Where a picker's carriage ends its return stroke is set for each mould. This part holds the shock absorber that stops it, anywhere along a guide rod. Datum: the rod's axis.

- Rod: hardened steel, 20 mm.
- Absorber: body M14 × 1.5, 72 mm long, parallel to the rod. It has to meet a pad on the carriage 12 mm inboard and 31 mm below the datum.
- A frame member stands 26 mm outboard of the datum.
- Each stop takes 4.3 J, with about 340 N along the rod.
- The setter moves and fixes it by hand, without tools, and must not mark the rod.
- Build rate: 400 machines a year, one each.

The stop has to slide, grip and carry an offset absorber, so it is a pinch clamp with a lug, milled from 6061 plate 13 mm thick. Aluminium doesn't score the hardened rod.

The 20 mm bore is slit outward by 1.6 mm. A bought hand lever with an M6 stud closes the slit 16 mm from the rod's axis: the upper half has a clearance hole, the lower half the thread. Hand-tight at about 4 N m the stud pulls 3.3 kN. Counting only that pull on each half of the bore, with a friction of 0.12, the clamp holds 0.8 kN against 340 N.

The clamp ends 23 mm outboard, 3 mm short of the frame member. Inboard a rounded lug, 28 mm wide, runs down to the absorber's centre and leaves 7 mm of wall round its M14 × 1.5 thread. The 13 mm thickness gives that thread more than eight turns; a nut locks it.

The model, in build123d:

```python
"""Return stop. A pinch clamp with a lug for the return absorber.

x runs outboard and z up. The rod's axis lies along y at x = 82, z = 0.
"""

from build123d import *

UP = (0, 0, 1)
RIGHT = (1, 0, 0)
BACK = (0, 1, 0)
FRONT = (0, -1, 0)
CLEAR = {2: 2.4, 3: 3.4, 4: 4.5, 5: 5.5, 6: 6.6, 8: 9, 10: 11}
LEAD = 0.5  # lead-in chamfers
ROD_D = 20
ROD_U = 82
SIDE_IN = 108
BAR_U = 105
BAR_TOP = 14
LEVER_U = 98
SLIT = 1.6
ABSORBER_D = 14
RETURN_T, ANVIL = 13, (70, -31)  # ANVIL: x and z where the absorber strikes the carriage's pad


def at(x, y, z, way=UP, across=None):
    """A place whose z axis points along way."""
    return Plane(origin=(x, y, z), z_dir=way, x_dir=across or (BACK if way[0] else RIGHT)).location


def half_section(points):
    with BuildSketch(Plane.XZ) as section:
        Polygon(*points, align=None)
    return section.sketch


def cut_round(places, points):
    """Cuts a hole of the outline (radius, depth) at each place."""
    with BuildPart() as cutter:
        revolve(half_section([(0, 0), *((r, -depth) for r, depth in points if r), (0, -points[-1][1])]), Axis.Z)
    with Locations(*places):
        add(cutter.part, mode=Mode.SUBTRACT)


def holes(places, d, depth):
    cut_round(places, [(d / 2, 0), (d / 2, depth)])


def seats(places, d, depth):
    """A fitting bore with its lead-in."""
    cut_round(places, [(d / 2 + LEAD, 0), (d / 2, LEAD), (d / 2, depth)])


def block(x0, x1, y0, y1, z0, z1, mode=Mode.ADD):
    with Locations(((x0 + x1) / 2, (y0 + y1) / 2, (z0 + z1) / 2)):
        Box(abs(x1 - x0), abs(y1 - y0), abs(z1 - z0), mode=mode)


def pinch(side, thick, top, low):
    """Rod bore, slit and lever thread of a pinch clamp, whose front face is y = 0."""
    seats([at(side * ROD_U, 0, 0, FRONT)], ROD_D, thick)
    block(side * ROD_U, side * SIDE_IN, 0, thick, -SLIT / 2, SLIT / 2, Mode.SUBTRACT)
    cut_round([at(side * LEVER_U, thick / 2, top)], [(CLEAR[6] / 2, 0), (CLEAR[6] / 2, top), (3, top), (3, top - low)])


with BuildPart() as part:
    with BuildSketch(Plane.XZ) as outline:
        SlotCenterPoint((Vector(ANVIL) + Vector(ROD_U, 0)) / 2, ANVIL, 2 * BAR_TOP)
        with Locations((ROD_U, 0)):
            Rectangle(BAR_U - ROD_U, 2 * BAR_TOP, align=(Align.MIN, Align.CENTER))
        fillet(outline.vertices().filter_by(lambda v: abs(v.Y + BAR_TOP) < 0.01 and v.X < BAR_U - 1), 7)
    extrude(amount=-RETURN_T)
    pinch(1, RETURN_T, BAR_TOP, -BAR_TOP - 1)
    holes([at(ANVIL[0], 0, ANVIL[1], FRONT)], ABSORBER_D, RETURN_T)

result = part.part
```
